This body of a belt-driven steering pump holds the pumping group, the shaft's front bearing and the flow valve, and bolts to the engine; 60,000 are needed a year. Measured forward from its joint with the cover, and sideways and up from the shaft, it takes a pumping group 55.8 mm across and 25 mm long at the joint, four M8 cover bolts at ±27.5/±25.5, two 4 mm cover dowels at ±19/−29.5, a 30 × 7 mm seal from 44, a 40 × 12 mm bearing from 56 carrying 1,340 N, and two M10 × 1.25 bracket bolts from the front at 58.5, ±40/2. A 13.98 mm steel spool slides sideways at 34 forward and 35.5 up, behind an M20 × 1.5 outlet union; a 14 mm suction pipe enters from above at 21.5, held by a flange with two M6 screws at 19, ±17.5, and oil ways must link suction, pumping group, both ends of the spool and its bypass, at up to 10.3 MPa and 120 °C.

Grey iron expands nearly like the steel spool, so the 0.02 mm gap in its 14 mm bore holds when hot. Sand casting gives the lugs, pad and valve boss in one piece, parted through the shaft's axis, with 1.5° of draft on the lugs.

The valve bore has at least 3.7 mm of iron to the outside: 10.3 × (10.7² + 7²) / (10.7² − 7²) = 26 MPa of hoop stress at the bore. The boss grows to 29 mm at the union, leaving 4.5 mm outside the thread.

Bearing and seal seats are bored from the nose, with a shoulder at 56 mm and a circlip groove in front of the bearing. The pumping group's room is bored from the joint.

The long oil ways are straight drillings. The pressure after the union reaches the spool's tail through a 4.2 mm link under the valve, whose mouth is stepped for a plug. The crossings cannot be reached by a tool, so they need thermal deburring.

The part in CadQuery (millimetres):

```python
"""Housing."""

import math
import cadquery as cq

STOCK, DRAFT = 2, 1.5
BODY_R, BODY_FRONT_R, BODY_END, NOSE_R, NOSE_END = 33.5, 32, 36, 24.5, 73.7
BOLT_Y, BOLT_Z, EAR_R, EAR_END = 27.5, 25.5, 8.8, 16
HUMP_Z, HUMP_R = 33.5, 10.5  # it carries the suction passage
LUG_Y, LUG_Z, LUG_R, LUG_ROOT = 41, 2, 10, (0, -1, 15)
LUG_X, LUG_FACE, LUG_FACE_Y = (36.5, 61.5), 58.5, 27  # as cast, and as faced outboard of the nose
MOUNT_Y, MOUNT_D, MOUNT_PITCH, MOUNT_THREAD, MOUNT_DRILLED = 40, 10, 1.25, 15, 17  # M10 x 1.25, blind: the bracket lies before the lugs
PAD_Z, PAD_FOOT = 50, 8
PAD = [(6.3, 0, 14), (12, -25.5, 8), (33, -26.5, 2.5), (33.5, -37.001, 6), (46.3, -37, 6), (47.7, 0, 3.5), (42, 4.5, 3.5),
       (41, 27, 5), (12, 25.5, 8)]  # x, y, corner radius; the end is a hair out of square to the valve, which keeps the fillet there smooth
VALVE_X, VALVE_Z, VALVE_END, VALVE_FACE = 34, 35.5, -41.5, 45
PORT_BOSS, WEB_END = 14.5, 35.5  # radius of the iron round the union's thread; the web under it carries the sensing link
VALVE_BOSS = [(0, VALVE_END), (10.7, VALVE_END, 1.5), (11.3, -15), (PORT_BOSS + 0.9, 0, 10), (PORT_BOSS, VALVE_FACE + STOCK), (0, VALVE_FACE + STOCK)]
VALVE_WEB = [(31, -18.5), (47, -18.5), PAD[5], (46.8, WEB_END, 3.5), (32.3, WEB_END, 3.5)]
BOLT_D = 8
BOLT_THREAD, BOLT_DRILL = 13, 6.8
BOLTS = [(i * BOLT_Y, k * BOLT_Z) for i in (-1, 1) for k in (-1, 1)]
PIN_D, PIN_L, PINS = 4, 10, [(-19, -29.5), (19, -29.5)]  # dowels in the joint: they centre the cover, and let it on one way only
PIN_TIGHT = 0.01
LEAD_IN = 0.8
ROOM_D = 56
RING_W = 15
PLATE_T = 10
FLOOR = RING_W + PLATE_T + 0.1
GROOVE_DEEP = 1.5
SUCTION_SEAT = 19.5
PIPE_SEAT = 14.2
GALLERY_R, GALLERY_DEEP = (13.2, 22.8), 4
FEED_R, FEED_W, FEED_DEEP, BYPASS_D, SUCTION_D = 27.8, 9, 14, 8, 10
OUTLET_D, OUTLET_FROM, OUTLET_TO = 5.5, (FLOOR, 7, 16.6), (36, 12.5, 31.5)
SENSE_D, SENSE_X, SENSE_Y = 3, 39.5, 30.5
LINK_D, LINK_MOUTH = 4.2, (SENSE_X, WEB_END, 18)  # under the valve, from the union to the spring's room, in 3.3 mm of iron or more
LINK_L = LINK_MOUTH[1] + SENSE_Y
CROSS_D, CROSS_FROM, CROSS_TO = 2.5, (36.7, 30.7, 28.1), (SENSE_X, 18, LINK_MOUTH[2])  # drilled through the union's port, clear of the link's plug
PLUG_D, PLUG_L, LINK_PLUG_D, LINK_PLUG_L = 4, 5.2, 5, 7  # expander plugs: each stands on a step, and its ball drives a toothed sleeve into the wall
PLUG_DEEP, LINK_PLUG_DEEP = PLUG_L + 1, LINK_PLUG_L + 0.5
SHAFT_ROOM = 18
SEAL_X, SEAL_D, SEAL_W = 44, 30, 7
SEAL_MOUTH = SEAL_X + SEAL_W + LEAD_IN
BEARING_X, BEARING_D, BEARING_W, BEARING_RELIEF = 56, 40, 12, 34  # 6203, on k5 and in H7, between a shoulder and the circlip
CLIP_X = BEARING_X + BEARING_W
CLIP_GROOVE = 42.5
CLIP_SLOT = 1.85
VALVE_D = 14
VALVE_FLOOR = -37
VALVE_DRILL = 13.7
FINE = 1.5
UNION_D = 20
PORT_THREAD, PORT_DRILLED, LEAD_IN_D = 13.3, 17, 15.2
PIPE_X = 21.5
PIPE_SUNK = 4
SCREW_X = 19
SCREW_Y = 17.5
SCREW_D = 6
SCREW_THREAD = 10.5
LYING = cq.Location((0, 0, 0), (0, 1, 0), 90)  # turns z to x


def tan(degrees):
    return math.tan(math.radians(degrees))


def outline(plane, corners):
    """A closed wire through corners (x, y) or (x, y, radius)."""
    points = [cq.Vector(c[0], c[1], 0) for c in corners]
    for i, (p, c) in enumerate(zip(points, corners)):
        r = (*c, 0)[2]
        start = p
        if r:
            u = (points[i - 1] - p).normalized()
            v = (points[(i + 1) % len(points)] - p).normalized()
            half = u.getAngle(v) / 2
            start, end = p + u * (r / math.tan(half)), p + v * (r / math.tan(half))
            middle = p + (u + v).normalized() * (r / math.sin(half) - r)
        plane = plane.lineTo(start.x, start.y) if i else plane.moveTo(start.x, start.y)
        if r:
            plane = plane.threePointArc((middle.x, middle.y), (end.x, end.y))
    return plane.close()


def hull(plane, *circles):
    """A belt round the circles (x, y, radius), anticlockwise."""
    turns = [math.atan2(b[1] - a[1], b[0] - a[0]) - math.acos((a[2] - b[2]) / math.dist(a[:2], b[:2]))
             for a, b in zip(circles, circles[1:] + circles[:1])]
    for i, (x, y, r) in enumerate(circles):
        sweep = (turns[i] - turns[i - 1]) % (2 * math.pi)
        start, middle, end = [(x + r * math.cos(t), y + r * math.sin(t))
                              for t in (turns[i - 1], turns[i - 1] + sweep / 2, turns[i])]
        plane = plane.lineTo(*start) if i else plane.moveTo(*start)
        plane = plane.threePointArc(middle, end)
    return plane.close()


def revolved(corners):
    """A round body about z, from its half section (radius, z)."""
    return outline(cq.Workplane("XZ"), corners).revolve(360, (0, 0, 0), (0, 1, 0)).val()


def turned(steps):
    """A solid round body about z, from its steps (diameter, z)."""
    return revolved([(0, steps[0][1]), *[(d / 2, z) for d, z in steps], (0, steps[-1][1])])


def tube(outer, inner, z0, z1):
    return revolved([(inner / 2, z0), (outer / 2, z0), (outer / 2, z1), (inner / 2, z1)])


def placed(at, way):
    """The place of a tool whose z points along way."""
    plane = cq.Plane(origin=cq.Vector(*at), normal=cq.Vector(*way))
    return cq.Location(plane) * cq.Location((0, 0, 0), (0, 0, 1), 200)


def hole(at, way, *steps, point=140, clear=3):
    """A stepped hole (diameter, depth) that starts clear of its mouth and ends in a drill's point."""
    corners, top = [(0, -clear)], -clear
    for d, depth in steps:
        corners += [(d / 2, top), (d / 2, depth)]
        top = depth
    return revolved([*corners, (0, depth + d / 2 / tan(point / 2))]).moved(placed(at, way))


def lead_in(at, way, d):
    """The chamfer at the mouth of a seat."""
    return turned([(d + 2 * LEAD_IN * tan(30), 0), (d - 2 * LEAD_IN * tan(30), 2 * LEAD_IN)]).moved(placed(at, way))


def drilling(start, end, d, clear=3):
    way = [b - a for a, b in zip(start, end)]
    return hole(start, way, (d, math.dist(start, end)), point=118, clear=clear)


def drafted(bar, x0, x1):
    """The bar along x, cut between ends that have draft toward +y and -y and rounded edges."""
    lean = 60 * tan(DRAFT)
    ends = (
        cq.Workplane("XY")
        .polyline([(x0, 0), (x0 + lean, -60), (x1 - lean, -60), (x1, 0), (x1 - lean, 60), (x0 + lean, 60)])
        .close()
        .extrude(60, both=True)
    )
    return (
        bar.intersect(ends)
        .edges()
        .filter(lambda e: e.Center().x > 0 and e.BoundingBox().xlen < 3 and e.BoundingBox().ylen > 0.01)
        .fillet(1.5)
    )


def ears(top):
    """Two bolt bosses and the web between them; the upper pair has the hump."""
    plane = cq.Workplane("YZ", origin=(-2 * STOCK, 0, 0))
    k = 1 if top else -1
    bar = hull(plane, (-k * BOLT_Y, k * BOLT_Z, EAR_R), (0, k * BOLT_Z / 2, EAR_R),
               (k * BOLT_Y, k * BOLT_Z, EAR_R), (0, k * (BOLT_Z + 1), EAR_R)).extrude(NOSE_END)
    if top:
        hump = cq.Workplane("YZ", origin=(-2 * STOCK, 0, 0)).center(0, HUMP_Z).circle(HUMP_R).extrude(NOSE_END)
        bar = (
            bar.union(hump)
            .edges("|X")
            .filter(lambda e: e.Center().z > HUMP_Z + 1 and abs(abs(e.Center().y) - HUMP_R) < 1)
            .fillet(9)
        )
    return bar


def lugs():
    plane = cq.Workplane("YZ", origin=(-2 * STOCK, 0, 0))
    return hull(plane, (-LUG_Y, LUG_Z, LUG_R), LUG_ROOT, (LUG_Y, LUG_Z, LUG_R), LUG_ROOT).extrude(NOSE_END)


def joined(body, part, radius):
    """Both as one, with a fillet where their faces meet in front of the joint."""
    old = cq.Compound.makeCompound(body.edges().vals() + part.edges().vals())

    def is_new(edge):
        middle = cq.Vertex.makeVertex(*edge.positionAt(0.5).toTuple())
        return edge.BoundingBox().xmax > 0 and middle.distance(old) > 1e-3

    return body.union(part).edges().filter(is_new).fillet(radius)


def housing_casting():
    """Grey iron, parted at y = 0, with stock on the joint, the nose, the lugs, the pad and the valve's mouth."""
    foot_h = VALVE_Z - PAD_FOOT
    web = outline(cq.Workplane("XY", origin=(0, 0, PAD_FOOT)), VALVE_WEB).extrude(foot_h)
    foot = (
        outline(cq.Workplane("XY", origin=(0, 0, PAD_FOOT)), PAD)
        .extrude(foot_h)
        .union(web)
        .edges("|Z")
        .edges(cq.selectors.NearestToPointSelector((32.1, 26.5, PAD_FOOT + foot_h / 2)))  # the inside corner of web and pad
        .fillet(2.5)
        .edges("<Z")
        .fillet(3)
    )
    pad = outline(cq.Workplane("XY", origin=(0, 0, VALVE_Z)), PAD).extrude(PAD_Z + 2 * STOCK - VALVE_Z)
    valve_place = cq.Location((VALVE_X, 0, VALVE_Z), (1, 0, 0), -90) * cq.Location((0, 0, 0), (0, 0, 1), -100)
    top = joined(foot.union(pad), cq.Workplane(obj=revolved(VALVE_BOSS).moved(valve_place)), 2)

    body = revolved([(0, -2 * STOCK), (BODY_R + 0.2, -2 * STOCK), (BODY_FRONT_R, BODY_END - 7, 12), (NOSE_R, BODY_END, 4),
                     (NOSE_R, NOSE_END + 2 * STOCK), (0, NOSE_END + 2 * STOCK)])
    casting = cq.Workplane(obj=body.moved(LYING))
    for block in (drafted(ears(False), -8, EAR_END), drafted(ears(True), -8, EAR_END), drafted(lugs(), *LUG_X)):
        casting = joined(casting, block, 3)
    return joined(casting, top, 2)


def machined(body, tools):
    return body.cut(cq.Workplane("XY").newObject(tools))


along, back, down, inward = (1, 0, 0), (-1, 0, 0), (0, 0, -1), (0, -1, 0)
seats = (BEARING_D, BEARING_X), (BEARING_RELIEF, SEAL_MOUTH), (SEAL_D, SEAL_X), (SHAFT_ROOM, FLOOR - 2)
bore = VALVE_FACE - VALVE_FLOOR

# joint, nose and pad are faced
housing = housing_casting().intersect(cq.Workplane("XY").box(NOSE_END, 200, 2 * PAD_Z, centered=(False, True, True)))

# and so are the lugs, all over
facing = (
    cq.Workplane("YZ", origin=(LUG_FACE, 0, 0))
    .rect(4 * LUG_Y, 4 * LUG_R)
    .extrude(3 * STOCK)
    .cut(cq.Workplane("YZ", origin=(LUG_FACE, 0, 0)).rect(2 * LUG_FACE_Y, 4 * LUG_R).extrude(3 * STOCK))
)
housing = housing.cut(facing)

# from the suction passage to both flats of the cam ring
housing = housing.cut(hull(cq.Workplane("YZ"), (0, 0, FEED_R), (0, HUMP_Z, FEED_W / 2)).extrude(FEED_DEEP))

housing = machined(housing, [  # from the joint: room for the pumping group, pressure gallery, bypass, holes for bolts and dowels
    hole((0, 0, 0), along, (ROOM_D, FLOOR), point=180),
    tube(2 * GALLERY_R[1], 2 * GALLERY_R[0], FLOOR - 1, FLOOR + GALLERY_DEEP).moved(LYING),
    hole((0, 0, HUMP_Z), along, (BYPASS_D, VALVE_X - 1)),
    *[hole((0, y, z), along, (BOLT_D, BOLT_THREAD), (BOLT_DRILL, EAR_END)) for y, z in BOLTS],
    *[hole((0, y, z), along, (PIN_D - PIN_TIGHT, PIN_L / 2 + 0.5), (PIN_D - 0.2, PIN_L / 2 + 1.5)) for y, z in PINS]])
housing = machined(housing, [  # from the nose: seats of bearing and seal, circlip groove, mounting threads
    hole((NOSE_END, 0, 0), back, *[(d, NOSE_END - x) for d, x in seats], point=180),
    lead_in((NOSE_END, 0, 0), back, BEARING_D), lead_in((SEAL_MOUTH, 0, 0), back, SEAL_D),
    tube(CLIP_GROOVE, SEAL_D, CLIP_X, CLIP_X + CLIP_SLOT).moved(LYING),
    *[hole((LUG_FACE, y, LUG_Z), back, (MOUNT_D, MOUNT_THREAD), (MOUNT_D - MOUNT_PITCH, MOUNT_DRILLED), point=180) for y in (-MOUNT_Y, MOUNT_Y)]])
housing = machined(housing, [  # from the pad: suction port, flange screws, sensing hole
    hole((PIPE_X, 0, PAD_Z), down, (SUCTION_SEAT, GROOVE_DEEP), (PIPE_SEAT, PIPE_SUNK + 1), (SUCTION_D, PAD_Z - HUMP_Z)),
    *[hole((SCREW_X, y, PAD_Z), down, (SCREW_D, SCREW_THREAD), (SCREW_D - 1, SCREW_THREAD + 2)) for y in (-SCREW_Y, SCREW_Y)],
    hole((SENSE_X, -SENSE_Y, PAD_Z), down, (PLUG_D, PLUG_DEEP), (SENSE_D, PAD_Z - LINK_MOUTH[2]), point=118)])
housing = machined(housing, [  # from the far side: valve bore, and the link to the sensing hole
    hole((VALVE_X, VALVE_FACE, VALVE_Z), inward, (2 * UNION_D, 0), (UNION_D, PORT_THREAD), (UNION_D - FINE, PORT_DRILLED),
         (VALVE_D, bore - 0.6), (VALVE_DRILL, bore), point=180),
    hole((VALVE_X, VALVE_FACE - PORT_DRILLED, VALVE_Z), inward, (LEAD_IN_D, 0), point=60, clear=1),  # for the union's O-ring
    hole(LINK_MOUTH, inward, (LINK_PLUG_D, LINK_PLUG_DEEP), (LINK_D, LINK_L), point=118)])
housing = machined(housing, [drilling(OUTLET_FROM, OUTLET_TO, OUTLET_D, clear=6), drilling(CROSS_FROM, CROSS_TO, CROSS_D)])

result = housing
```
